- Base of a drone's cargo latch, hung on rubber mounts over a parcel box. 30 a year.
- Datum: plate centre, in plan.
- Mounts: necks of 8 at (±80, ±78), made for 1.5 sheet.
- Above: two 8 x 8 rails, 264 long, at y = ±66, M3 at x = ±108; short bars from the rails hold the edges at y = ±89.
- Below: cross bars at x = ±20, M3 at y = ±66 into the rails and at y = 0 into the yoke, a bar of 88 x 12 on top of the plate that carries the hooks. They take the hooks' pull to the rails.
- Two hooks, 4 thick, swing through at y = 0, x = ±28 to ±53.
- M3 for pads (±36, ±66), guide pins (0, ±66), servo (-30.1, -30.2), (9.9, -30.2), regulator (38, -16), (38, -40), sensor (-48, -14.5), (-48, -29.5); 2.9 mm screws for the cover (±51, 12), (±51, -50).
- The sensor looks down at (-48, -22). A switch at (40, 12.5) needs setting along y.
- Box with goods: 1.7 kg, three times that on landing. Rain.

Rails and cross bars carry the load, and the plate bears it only over the short way from the rails to the mounts. Otherwise it keeps everything in its place. Flat 6061, 1.5 mm thick, fits the mounts' necks, and one laser cut puts every hole in position.

It measures 264 x 178 mm: as long as the rails, and wide enough to go 11 mm past the mounts' centres, where the short bars hold its edges.

The hooks pass through slots of 26 x 6 mm, 1 mm clear on each side. The switch has a 5 mm slot instead of a round hole, so its gap can be set. A 5 mm hole lets the sensor see the box.

Two openings of 58 x 116 mm and one of 108 x 36 mm lie clear of all fixings. They save 17,200 mm² × 1.5 mm, about 70 g of aluminium.

The model, in build123d:

```python
"""Carrier plate."""

from build123d import *

POST_AT = (80, 78)
DAMPER_NECK = 8
CARRIER, CARRIER_T = (264, 178), 1.5
RAIL_Y = 66
RAIL_SCREWS = (-108, 108)
CROSS_BAR_X = 20
PAD_X = 36
HOUSING_Y = -19
HOUSING_SCREWS = (102, 62)
HOOK_X = 38
HOOK_T = 4
SHOULDER_L, SHOULDER_HEAD = 2.5, (6, 3)
SERVO = (40.4, 20, 36.7)
SERVO_AXIS = 10.1
SERVO_Y = -14.2
SERVO_MID = SERVO_AXIS - SERVO[0] / 2
BRACKET_FOOT = 22
BRACKET_SCREWS = 40
SWITCH, SWITCH_GAP, SWITCH_SLOT = (8, 8, 25), 1, 5  # it senses the head of a screw in the hook at +x; the slot sets its gap
SWITCH_AT = (HOOK_X + 2, HOOK_T / 2 + SHOULDER_L + SHOULDER_HEAD[1] + SWITCH_GAP + SWITCH[1] / 2)
REGULATOR_AT = (38, -28)
REGULATOR_SCREWS = 24
SENSOR_AT = (-48, -22)
SENSOR_SCREWS = 15
SENSOR_EYE = 5
CLEAR = {2: 2.4, 2.2: 2.6, 2.9: 3.3, 3: 3.4, 4: 4.5, 5: 5.5}  # clearance holes


def fourfold(x, y):
    return [(x, y), (-x, y), (-x, -y), (x, -y)]


GUIDES = ((0, RAIL_Y), (0, -RAIL_Y))


def bracket_screws():
    return [(SERVO_MID + side * BRACKET_SCREWS / 2, SERVO_Y - BRACKET_FOOT + 6) for side in (1, -1)]


def housing_screws():
    return [(x, y + HOUSING_Y) for x, y in fourfold(HOUSING_SCREWS[0] / 2, HOUSING_SCREWS[1] / 2)]


def carrier_screws():
    """The M3 screws that go up through the carrier plate: rails, cross bars with rails and yoke, servo bracket, and regulator and box sensor."""
    rails, bars = [(x, side * RAIL_Y) for side in (1, -1) for x in RAIL_SCREWS], [*fourfold(CROSS_BAR_X, RAIL_Y), (CROSS_BAR_X, 0), (-CROSS_BAR_X, 0)]
    units = [(x, y + end * pitch / 2) for (x, y), pitch in ((REGULATOR_AT, REGULATOR_SCREWS), (SENSOR_AT, SENSOR_SCREWS)) for end in (1, -1)]
    return rails, bars, bracket_screws(), units


with BuildPart() as plate:
    with BuildSketch():
        RectangleRounded(*CARRIER, 2)
        with Locations((92, 0), (-92, 0)):
            RectangleRounded(58, 116, 8, mode=Mode.SUBTRACT)
        with Locations((0, 40)):
            RectangleRounded(108, 36, 8, mode=Mode.SUBTRACT)
        with Locations(*fourfold(61, 80), *fourfold(97, 80), *fourfold(17, 80)):
            SlotOverall(14, 8, mode=Mode.SUBTRACT)
        with PolarLocations(HOOK_X + 2.5, 2):
            RectangleRounded(26, HOOK_T + 2, 1, mode=Mode.SUBTRACT)
        with Locations(*sum(carrier_screws(), []), *housing_screws(), *fourfold(PAD_X, RAIL_Y), *GUIDES):
            Circle(CLEAR[3] / 2, mode=Mode.SUBTRACT)
        with Locations(SWITCH_AT):
            SlotOverall(SWITCH_SLOT, CLEAR[3], rotation=90, mode=Mode.SUBTRACT)
        with Locations(SENSOR_AT):
            Circle(SENSOR_EYE / 2, mode=Mode.SUBTRACT)
        with Locations(*fourfold(*POST_AT)):
            Circle(DAMPER_NECK / 2, mode=Mode.SUBTRACT)
    extrude(amount=CARRIER_T)

result = plate.part
```
